We need a handle covering for fishing pliers, used with wet hands in salt water. Each tool has two levers with the same handle core, one lever turned over, so that's 100,000 coverings a year.

Take the pivot as origin, with the jaws along +Y and z = 0 at mid-thickness. The steel core is 6 mm thick and 7 to 9 mm wide. Its centre line runs from (16, −31) through (22, −62) to its end at (20, −85). Nearer the pivot the steel thickens to 10 mm. Two shallow notches cross both faces, at y = −62 and −76.

The hand squeezes with up to 570 N near y = −67 and must not slide forward on to the joint. A 4 mm lanyard cord ties on at the back end. For the sheath and the other handle, stay within x = 0 to 32, y = −118 and 18 mm thickness.

Wet hands want a soft skin that can't creep along the steel, so I mould thermoplastic elastomer straight on to the primed core. The mould parts at z = 0 and both halves of the grip are alike, so one shape fits either lever.

Along the hand the grip is 12 mm thick, which leaves 3 mm over each face of the steel. It flares to a guard more than 14 mm thick at the front, to stop the hand. Four slanting grooves, 0.8 mm deep, and low pebbles give hold; a raised oval on each face and a pad under the thumb stay smooth.

The lanyard eye is a rounded triangle that passes a 5 mm round, so the cord has room. It lies behind the end of the steel, so only elastomer carries the cord's pull, and that needs a test. The cover is thinnest, about 0.8 mm, at the inner edge of the mouth.

The model, in build123d:

```python
"""Grip. Moulded on the tang; one shape serves both levers."""

from functools import cache
from math import acos, asin, atan2, cos, degrees, dist, pi, radians, sin, sqrt, tan
from random import Random
from build123d import *

OPEN = 47  # between the jaws at rest
HALF = 5  # half the head's thickness
DRAFT, LAND_STOCK, FLANK_STOCK = 5, 2.2, 1.6
HUB_R, HEEL_R, SHANK_ANGLE, SHANK_LENGTH = 10.3, 9, 35, 25
JAW_LENGTH, JAW_ROOT, TIP_WIDTH = 49.7, 8, 1.8
JAW_STOCK, JAW_CORNER = 2.2, (2, 2)  # stock on the closing face; the lap spares what lies ahead and left of the corner
TAPER_FROM, CREASE_AT = 24, 36.5  # the jaw thins gently to a crease, and then more quickly to its tip
CREASE_HALF, TIP_HALF = 4, 1.25
SHOULDER_R, SHOULDER_TOP_R = 10.5, 12.2  # step from the joint face up to the jaw
RAMP_FOOT, RAMP_TOP = 10.8, 14.7  # step from the joint face up to the shank
LAND_R = 10.5  # a raised land round the pivot
BEARING_R, LAND_DROP = 8.5, 0.1  # the hubs bear on its ground middle; its rim lies lower
LAND_TOP_R, RELIEF = 9.7, 0.6  # the land as forged, and the floor round it
PANEL_AT, PANEL, PANEL_R = (-4, 15.7), [(0, 0), (0, 26), (-7, 26), (-7, -3)], 1.2  # sunken along the back of each jaw
PANEL_HALF, PANEL_SLOPE, PANEL_WALL = 4.3, 3, 30
TANG = [(12.5, -34), (18.3, -55), (19, -69), (17, -85), (23.8, -85), (26, -68), (25.3, -54), (18.8, -28)]
TANG_HALF, TANG_THINS, TANG_R = 3, (-23, -30), 2.5
NOTCHES, NOTCH_WIDTH, NOTCH_DEPTH = (-62, -76), 4, 0.6  # across the tang, to key the grip
LOBE_END, FLANK_KNEE = Vector(HUB_R, 0).rotate(Axis.Z, 31), Vector(9.3, -1.8)
FLANK_END, FLANK_RUN_OUT = Vector(13.6, -15), 2  # inside the grip
LUG_ANGLE, LUG_WIDTH, LUG_HEIGHT, LUG_R = 150, 2.4, 1.5, 2
REBATE_FROM, REBATE_TO, REBATE_DEPTH = 180 - OPEN - LUG_ANGLE, 58, 1.7  # it also drains the spring groove and lets oil in
HORN_Y, NICK_D = 9.5, 3
NICK_AT = Vector(-8.5, HORN_Y - NICK_D / 2)
SET_BACK, ROOT_R = 0.3, 0.5  # the faces between hub, cutter and teeth stand back from the closing plane
TEETH, TOOTH_PITCH, TOOTH_CREST, TOOTH_ROOT = 12, 1.3, 0.15, 0.45  # the teeth mesh with play, so that they never hold the cutter open: crests stand beyond the closing plane, roots behind it
GROOVES_FROM = 48.7
FIRST_GROOVE = {1: GROOVES_FROM, -1: GROOVES_FROM - TOOTH_PITCH / 2}
LAST_GROOVE = {front: y - (TEETH - 1) * TOOTH_PITCH for front, y in FIRST_GROOVE.items()}
TOE_IN = 0.01  # the ground tips meet first, and a light squeeze springs the jaws shut on the cutter
SHOT_AT, SHOT_R, SHOT_DEPTH = 31.2, 1.5, 1.1  # hollows that close split shot
CRIMP_AT, CRIMP_TOOTH_R, CRIMP_HOLLOW_R = 26.3, 1.5, 2
CUTTER_FROM, CUTTER_TO = 13.4, 23.8
EDGE_Z, BEVEL_ANGLE, EDGE_LAND = 3, 49, {1: 0.1, -1: 0.5}  # the front blade closes on the middle of a wider anvil
BEVEL_Z = {front: EDGE_Z + land / 2 for front, land in EDGE_LAND.items()}
HOLLOW_DEPTH, HOLLOW_R, HOLLOW_FILLET, HOLLOW_PAST = {1: 1, -1: 0.5}, 2, 1.5, 1  # behind blade and anvil
HOLLOW_Z = {front: EDGE_Z - EDGE_LAND[front] / 2 - HOLLOW_R + HOLLOW_FILLET - sqrt(depth * (2 * HOLLOW_FILLET - depth)) for front, depth in HOLLOW_DEPTH.items()}
FOOT_R = HOLLOW_FILLET  # at the foot of each shoulder, and at the rebate's end toward the jaw
FOOT_PATH = SHOULDER_R + FOOT_R - HOLLOW_R
FOOT_END = LUG_ANGLE - degrees(asin((LUG_WIDTH + HOLLOW_R) / FOOT_PATH))
THROAT_AT, THROAT_R = 11.5, 2.5  # the rear jaw's root, behind the front hub
SEAT_D = 9.5
SEAT_DEPTH = 1
BORE_D = 6
BORE_EDGE = 0.4
SEAT_Z = HALF - SEAT_DEPTH
WIRE_D = 1.2
COIL_R = 6.5
TURNS = 3.7
LEG = 5.5
GROOVE_WIDTH, GROOVE_DEPTH = 2, 3
LEG_ANGLE = 90 - 180 * (TURNS % 1)  # where the front leg leaves the coil, with the jaws open
LEG_TIP = Vector(COIL_R + WIRE_D / 2, -LEG).rotate(Axis.Z, LEG_ANGLE - OPEN / 2)  # bears on the outer wall of its channel
CHANNEL_ANGLE = degrees(atan2(LEG_TIP.Y, LEG_TIP.X) + acos((COIL_R + GROOVE_WIDTH / 2) / LEG_TIP.length))
SECTIONS = [
    ((4, -23.2), (15.4, -9), 6, 6.9), ((3.6, -24.4), (17, -8.4), 5, 7.1), ((3.7, -26), (20, -9.3), 4, 7.2),
    ((4.1, -27.6), (22.8, -10.5), 3.3, 7.2), ((4.8, -28.8), (23.2, -12.3), 3, 7.2), ((6, -30.4), (22.1, -16.5), 2.8, 7.1),
    ((7.6, -33), (21.6, -23), 2.7, 6.8), ((9.3, -36.4), (22.4, -31), 2.7, 6.4), ((11.3, -41.5), (24.8, -38.5), 2.7, 6),
    ((13.4, -48.5), (26.7, -45.5), 2.7, 6), ((14.9, -55.7), (28.1, -52.7), 2.7, 6), ((15.6, -63), (29, -60), 2.7, 6),
    ((15.6, -70), (29.2, -67), 2.7, 6), ((14.6, -77.5), (29, -74.5), 2.7, 6), ((13, -85), (28, -81.7), 2.7, 5.6),
    ((11.4, -88), (27, -86), 2.7, 4.8), ((10.6, -90.7), (26, -89.7), 2.7, 4), ((11.6, -93), (25.5, -93), 2.7, 3.7),
    ((14.5, -96), (25.3, -96), 2.7, 3.5), ((17, -99), (24.9, -99), 2.5, 3), ((18.3, -100.8), (23.7, -100.8), 2.2, 2.1),
    ((20, -101.6), (22, -101.6), 2, 0.9)]
RINGS, RING_WIDTH, RING_DEPTH = (8, 10, 12, 14), 3, 0.8  # the sections that have a groove all round
EYE, EYE_R = [(14.8, -90.4), (21.9, -88.5), (21.7, -99.3)], 1.3
EYE_FLARE = [(1.2, 0.1), (2.4, 0.45), (3.6, 1.2), (4.8, 2.4)]  # height, widening
OVAL_AT, OVAL_SIZE, OVAL_ANGLE = (14, -28.6), (2.4, 5.2), 8
OVAL_TAPER = [(5.7, 1), (8.2, -0.8)]  # height, widening
THUMB_AT, THUMB_SIZE, PAD_HEIGHT = (19, -24.3), (7.5, 4.3), 0.8
PEBBLE, PEBBLE_GAP, PEBBLE_HEIGHT = 2.5, 0.1, 0.2  # the pebbles are scattered at random
PEBBLE_RINGS = [(0.4, 0, 0, -1.4), (1, 0, 1, -0.05), (1, 0.18, 0.8, 0.12), (0.4, 0, 0, 0.26)]  # root to crown: size, inset, share of the skin's curve, height


@cache
def lap_room():
    """What the die leaves free for the other lever's hub: a ramp, a floor with a raised land, and the jaw's shoulder."""
    with BuildPart() as room:
        with BuildSketch(Plane.XZ.rotated((0, 0, -SHANK_ANGLE))):
            Polygon((-RAMP_TOP, RELIEF), (RAMP_FOOT, RELIEF), (RAMP_TOP, -HALF), (RAMP_TOP, -2 * HALF), (-RAMP_TOP, -2 * HALF), align=None)
        extrude(amount=18, both=True)
        with BuildSketch(Plane.XY.offset(RELIEF)):  # the jaw keeps its full thickness
            with Locations(JAW_CORNER):
                Rectangle(30, 30, align=(Align.MAX, Align.MIN))
        extrude(amount=-3 * HALF, taper=DRAFT, mode=Mode.SUBTRACT)
        with Locations((0, 0, -LAND_STOCK)):
            Cone(LAND_TOP_R, LAND_R, LAND_STOCK + RELIEF, align=(Align.CENTER, Align.CENTER, Align.MIN), mode=Mode.SUBTRACT)
            Cone(SHOULDER_TOP_R, LAND_TOP_R, HALF - LAND_STOCK, align=(Align.CENTER, Align.CENTER, Align.MAX))
    return room.part


@cache
def forging():
    heel = Vector(-HEEL_R, 0).rotate(Axis.Z, SHANK_ANGLE)
    shank = heel + Vector(0, -SHANK_LENGTH).rotate(Axis.Z, SHANK_ANGLE)
    lobe_start = Vector(JAW_STOCK, sqrt((HUB_R + FLANK_STOCK) ** 2 - JAW_STOCK**2))
    lobe_end = LOBE_END.normalized() * (HUB_R + FLANK_STOCK)
    side = [(JAW_LENGTH, TIP_HALF), (CREASE_AT, CREASE_HALF), (TAPER_FROM, HALF), (TANG_THINS[0], HALF), (TANG_THINS[1], TANG_HALF)]
    for y in NOTCHES:
        side += [(y + NOTCH_WIDTH / 2, TANG_HALF), (y, TANG_HALF - NOTCH_DEPTH), (y - NOTCH_WIDTH / 2, TANG_HALF)]
    side = [(JAW_LENGTH + 1, TIP_HALF), *side, (-90, TANG_HALF)]
    with BuildPart() as blank:
        with BuildSketch():
            with BuildLine():
                Polyline(lobe_start, (JAW_STOCK / 2, JAW_LENGTH), (-TIP_WIDTH, JAW_LENGTH), (-HEEL_R, JAW_ROOT), (-HEEL_R, 0))
                RadiusArc((-HEEL_R, 0), heel, -HEEL_R)
                FilletPolyline(heel, shank, *TANG, FLANK_END + (FLANK_STOCK, 0), FLANK_KNEE + (FLANK_STOCK, 0), lobe_end, radius=TANG_R)
                RadiusArc(lobe_end, lobe_start, -HUB_R - FLANK_STOCK)
            make_face()
        extrude(amount=HALF + 1, dir=(0, 0, 1), taper=DRAFT)
        mirror(about=Plane.XY)
        with BuildSketch(Plane.YZ):
            Polygon(*side, *[(y, -z) for y, z in reversed(side)], align=None)
        extrude(amount=40, both=True, mode=Mode.INTERSECT)
        with BuildPart(mode=Mode.SUBTRACT):
            with BuildSketch(Plane(Location((*PANEL_AT, PANEL_HALF), (-PANEL_SLOPE, 0, 0)))) as panel:
                Polygon(*PANEL, align=None)
                fillet(panel.vertices(), PANEL_R)
            extrude(amount=2.5, taper=-PANEL_WALL)
            mirror(about=Plane.XY)
        add(lap_room(), mode=Mode.SUBTRACT)
    return blank.part


@cache
def jointed():
    """The forging with its joint, which is the same in both levers."""
    with BuildPart() as piece:
        add(forging())
        Cylinder(BEARING_R, HALF, align=(Align.CENTER, Align.CENTER, Align.MAX), mode=Mode.SUBTRACT)
        with BuildSketch(Plane.XY.offset(LAND_DROP)) as rim:  # rim of the land, and the shoulder; the lug stays standing
            Circle(SHOULDER_R)
            with Locations(lug := Rot(Z=LUG_ANGLE) * Pos(X=COIL_R)):
                Rectangle(SHOULDER_R, LUG_WIDTH, align=(Align.MIN, Align.MAX), mode=Mode.SUBTRACT)
            fillet(rim.vertices().sort_by(Axis.Y)[-1], LUG_R)
            Circle(BEARING_R, mode=Mode.SUBTRACT)
            with Locations(lug):  # run-out ahead of the stop face
                Rectangle(SHOULDER_R, 2 * LUG_R, align=(Align.MIN, Align.MIN))
        extrude(amount=-HALF - LAND_DROP, mode=Mode.SUBTRACT)
        with BuildPart(mode=Mode.SUBTRACT) as foot:  # the shoulder rises from the rim by a radius
            with BuildSketch(Plane.XY.offset(LAND_DROP)):
                SlotArc(Edge.make_circle(FOOT_PATH, start_angle=REBATE_TO, end_angle=FOOT_END), 2 * HOLLOW_R)
            extrude(amount=-HALF - LAND_DROP)
            fillet(foot.edges().group_by(Axis.Z)[-1], FOOT_R)
        with Locations((0, 0, -LUG_HEIGHT)):  # top of the lug, and the shoulder's end
            Box(SHOULDER_R, HORN_Y, HALF, align=(Align.MAX, Align.MIN, Align.MAX), mode=Mode.SUBTRACT)
        with BuildSketch(Plane.XY.offset(RELIEF)):
            SlotCenterPoint(NICK_AT - (NICK_D, 0), NICK_AT, NICK_D)
        extrude(amount=-HALF, mode=Mode.SUBTRACT)
        with BuildPart(mode=Mode.SUBTRACT) as rebate:  # for the other lever's lug
            with BuildSketch():
                Polygon((0, 0), *[Vector(2 * HUB_R, 0).rotate(Axis.Z, angle) for angle in (REBATE_FROM, REBATE_TO)], align=None)
                Circle(COIL_R, mode=Mode.SUBTRACT)
            extrude(amount=REBATE_DEPTH, both=True)
            fillet(rebate.edges().group_by(Axis.Z)[-1].sort_by(Axis.Y)[-1], FOOT_R)
        with BuildSketch():  # spring groove, and the channel for the spring's leg
            Circle(COIL_R + GROOVE_WIDTH / 2)
            Circle(COIL_R - GROOVE_WIDTH / 2, mode=Mode.SUBTRACT)
            with Locations(Rot(Z=CHANNEL_ANGLE)):
                SlotCenterPoint((COIL_R, -LEG / 2), (COIL_R, 0), GROOVE_WIDTH)
        extrude(amount=GROOVE_DEPTH, mode=Mode.SUBTRACT)
        with Locations((0, 0, HALF)):
            CounterBoreHole(BORE_D / 2, SEAT_D / 2, SEAT_DEPTH)
        chamfer(piece.edges().sort_by_distance((0, 0, SEAT_Z))[0], BORE_EDGE)
    return piece.part


@cache
def lever(front):
    """With flank, teeth and cutter. front is 1 where the hub's outer face looks to the front, else -1."""
    root = Vector(-SET_BACK, sqrt(HUB_R**2 - SET_BACK**2))
    run_out = FLANK_END + (FLANK_END - FLANK_KNEE).normalized() * FLANK_RUN_OUT
    first, last = FIRST_GROOVE[front], LAST_GROOVE[front]
    with BuildPart() as piece:
        add(jointed())
        with BuildSketch() as waste:  # flank, lobe and closing face
            with BuildLine():
                Polyline(root, (-SET_BACK, CUTTER_FROM), (0, CUTTER_FROM), (0, CUTTER_TO), (-SET_BACK, CUTTER_TO), (-SET_BACK, last),
                         (TOOTH_CREST, last), (TOOTH_CREST, first), (TOE_IN, first), (TOE_IN, JAW_LENGTH + 1), (25, JAW_LENGTH + 1))
                FilletPolyline((25, JAW_LENGTH + 1), run_out + (run_out - FLANK_KNEE).rotate(Axis.Z, 90), run_out, FLANK_KNEE, LOBE_END, radius=FLANK_RUN_OUT)
                RadiusArc(LOBE_END, root, -HUB_R)
            make_face()
            fillet(waste.vertices().sort_by_distance(root)[0], ROOT_R)
            with Locations(*[(1 - TOOTH_ROOT, first - k * TOOTH_PITCH) for k in range(TEETH)]):
                RegularPolygon(1, 4)
            with Locations((SHOT_R - SHOT_DEPTH, SHOT_AT)):
                Circle(SHOT_R)
            with Locations((front * SET_BACK, CRIMP_AT)):
                if front > 0:
                    Circle(CRIMP_HOLLOW_R)
                else:
                    Circle(CRIMP_TOOTH_R, mode=Mode.SUBTRACT)
            if front < 0:  # the throat takes the place of the set-back face and its small root
                with Locations((-SET_BACK, THROAT_AT)):
                    Rectangle(SET_BACK, 2 * (CUTTER_FROM - THROAT_AT), align=(Align.MIN, Align.CENTER), mode=Mode.SUBTRACT)
                    SlotCenterPoint((2 * THROAT_R, 0), (THROAT_R, 0), 2 * THROAT_R)
        extrude(amount=HALF, both=True, mode=Mode.SUBTRACT)
        with BuildSketch(Plane.XZ.offset(-CUTTER_FROM)):  # bevel
            Polygon((0, front * BEVEL_Z[front]), (0, front * HALF), ((BEVEL_Z[front] - HALF) / tan(radians(BEVEL_ANGLE)), front * HALF), align=None)
        extrude(amount=CUTTER_TO - CUTTER_FROM, dir=(0, 1, 0), mode=Mode.SUBTRACT)
        with BuildPart(mode=Mode.SUBTRACT) as hollow:
            with BuildSketch(Plane.YZ.offset(-HOLLOW_DEPTH[front])):
                with Locations(((CUTTER_FROM + CUTTER_TO) / 2, front * (HOLLOW_Z[front] + HOLLOW_R - 1.5 * HALF))):
                    RectangleRounded(CUTTER_TO - CUTTER_FROM + 2 * HOLLOW_PAST, 3 * HALF, HOLLOW_R)
            extrude(amount=HOLLOW_R)
            fillet(hollow.edges().group_by(Axis.X)[0], HOLLOW_FILLET)
    return piece.part


def arch(inner, outer, fullness, high, inset):
    """A section of the grip's upper half, drawn on a little past the parting plane."""
    a, b, points = Vector(inner), Vector(outer), []
    for k in range(-1, 14):
        c, s = cos(k * pi / 12), sin(k * pi / 12)
        r = (abs(c) ** fullness + abs(s) ** fullness) ** (-1 / fullness)
        points.append((a + b) / 2 + (b - a).normalized() * ((b - a).length / 2 - inset) * r * c + (0, 0, (high - inset) * r * s))
    return Wire([Edge.make_spline(points, parameters=list(range(15))), Edge.make_line(points[-1], points[0])])


def grip_body(inset):
    return Solid.make_loft([arch(*section, inset) for section in SECTIONS]).split(Plane.XY)


def pebbles(skin):
    """Low cushions scattered over a face; each reaches half way to its neighbours, or to the face's edge."""
    border = [tuple(edge @ (k / n)) for edge in skin.edges() for n in [int(2 * edge.length) + 1] for k in range(n)]
    dice, seeds = Random(1), []
    for _ in range(int(8 * skin.area)):
        p = tuple(skin.position_at(dice.random(), dice.random()))
        if all(dist(p, q) > PEBBLE for q in seeds) and all(dist(p, q) > PEBBLE / 3 for q in border):
            seeds.append(p)
    seeds = [p for p in seeds if skin.is_inside(p)]
    ways = [(cos(k * pi / 8), sin(k * pi / 8)) for k in range(16)]
    for p in seeds:
        on = Plane(p, z_dir=skin.normal_at(Vector(p)))
        walls = [tuple(on.to_local_coords(Vector(q)) * share) for points, share in ((seeds, 0.5), (border, 1)) for q in points if 0 < dist(p, q) * share < PEBBLE]
        reach = [1 / max(1.1 / PEBBLE, *((x * c + y * s) / (x * x + y * y) for x, y, _ in walls)) for c, s in ways]
        reach = [min(r, (a + 4 * r + b) / 6) - PEBBLE_GAP / 2 for a, r, b in zip(reach[-1:] + reach, reach, reach[1:] + reach)]
        rim = [on.to_local_coords(skin.location_at(on.from_local_coords((r * c, r * s))).position) for r, (c, s) in zip(reach, ways)]
        rings = [[on.from_local_coords(Vector(q.X, q.Y) * (size - inset / q.length) + (0, 0, q.Z * bend + z)) for q in rim] for size, inset, bend, z in PEBBLE_RINGS]
        yield Solid.make_loft([Wire([Edge.make_spline(ring, periodic=True, parameters=list(range(17)))]) for ring in rings], ruled=True)


@cache
def grip_half():
    """The outside of the grip above its parting plane."""
    with BuildPart() as half:
        add(grip_body(PEBBLE_HEIGHT))
        for inner, outer, *shape in (SECTIONS[k] for k in RINGS):
            on = Plane((Vector(inner) + outer) / 2, Vector(outer) - inner, (0, 0, 1))
            steps = [(on.y_dir * k * (RING_WIDTH / 2 + 0.1), -RING_DEPTH if k else RING_DEPTH) for k in (-1, 0, 1)]
            waist = Solid.make_loft([arch(step + inner, step + outer, *shape, inset) for step, inset in steps])
            with BuildPart(on, mode=Mode.SUBTRACT):
                Box(24, RING_WIDTH, 20)
                add(on.to_local_coords(waist), mode=Mode.SUBTRACT)
        for z, flare in [(-0.5, 0), *EYE_FLARE]:  # lanyard eye
            with BuildSketch(Plane.XY.offset(z)) as eye:
                Polygon(*EYE, align=None)
                fillet(eye.vertices(), EYE_R)
                if flare:
                    offset(amount=flare)
        loft(mode=Mode.SUBTRACT)
        with BuildPart():  # smooth pads on the face and under the thumb
            for z, grow in OVAL_TAPER:
                with BuildSketch(Plane.XY.offset(z)):
                    with Locations(OVAL_AT):
                        Ellipse(OVAL_SIZE[0] + grow, OVAL_SIZE[1] + grow, rotation=OVAL_ANGLE)
            loft()
            with BuildSketch(Plane.YZ.offset(THUMB_AT[0])):
                with Locations((THUMB_AT[1], 0)):
                    Ellipse(*THUMB_SIZE)
            extrude(amount=6)
            add(grip_body(PEBBLE_HEIGHT - PAD_HEIGHT), mode=Mode.INTERSECT)
    skins = [face for face in half.faces() if face.geom_type != GeomType.PLANE and face.area > 150]
    return half.part.fuse(Compound([pebble for skin in skins for pebble in pebbles(skin)]))


half = grip_half()
with BuildPart() as grip:
    add(half)
    add(lever(1), mode=Mode.SUBTRACT)
    mirror(about=Plane.XY)

result = grip.part
```
